Corner leg for a shelf rack on castors that a robot picks up from below. Four per rack, 1,600 a year.

Datum: the axis of the lowest rail. The top rail is 936 mm above it, with shelf rails anywhere between. The castor's mounting face is 262 mm below, and a plug with a 3 mm flange and a 22 mm body goes between castor and leg. A cap closes the top, 14 mm above the top rail's axis.

The rails are held by bought clamp joints. Their claws hook behind undercut ribs, 28 mm across the ribs, at four sides of the leg; users shift shelves without drilling.

Standing loaded, one leg carries up to 1.1 kN. The castor's wheel trails 30 mm to the side of the leg's axis. Pushed over a sill, it also sees 100 N sideways at the floor, 100 mm below the mounting face. People handle the rack with bare hands.

The joints need the same undercut ribs along the whole leg, which an extrusion gives for nothing. The leg is then a sawn length of 6063 tube, anodised so that it doesn't mark hands.

The section is a 25 mm tube with a 22 mm bore and four dovetail ribs out to 28 mm. The ribs widen outward from the tube, so a claw can pull itself tight behind them. As they run through, shelves clamp at any height.

The length is 262 − 3 + 936 + 14 = 1,209 mm. No holes are drilled; the castor plug and cap are pressed into the bore.

Counting the round tube alone, 1.1 kN over 111 mm² is 10 MPa. At the lowest rail the side push adds 100 × 362 N mm, or 59 MPa on 614 mm³, and the castor's trail 1,100 × 30 N mm, or 54 MPa. The sum of 123 MPa is within what 6063-T6 bears, and the ribs help.

CAD program (build123d, mm):

```python
"""Post. It stands upright with its lower end at z = 0; the lowest rail's axis is at z = 259."""

from functools import cache
from build123d import *

UP = (0, 0, 1)
RACK_H = 936
RACK_LEG = 262
TUBE_D, TUBE_CORE, TUBE_BORE, RIB_ROOT, RIB_TIP = 28, 25, 22, 8, 12  # 28 mm rack tube with four dovetail ribs
POST_OVER = 14
INSERT_FLANGE = 3
POST_L = RACK_LEG - INSERT_FLANGE + RACK_H + POST_OVER


@cache
def tube_section():
    with BuildSketch() as section:
        with PolarLocations(0, 4):
            Polygon((TUBE_BORE / 2, -RIB_ROOT / 2), (TUBE_D / 2 + 1, -RIB_TIP / 2), (TUBE_D / 2 + 1, RIB_TIP / 2), (TUBE_BORE / 2, RIB_ROOT / 2), align=None)
        Circle(TUBE_D / 2, mode=Mode.INTERSECT)
        Circle(TUBE_CORE / 2)
        Circle(TUBE_BORE / 2, mode=Mode.SUBTRACT)
    return section.sketch


length = POST_L

with BuildPart() as tube:
    extrude(tube_section(), amount=length, dir=UP)

result = tube.part
```
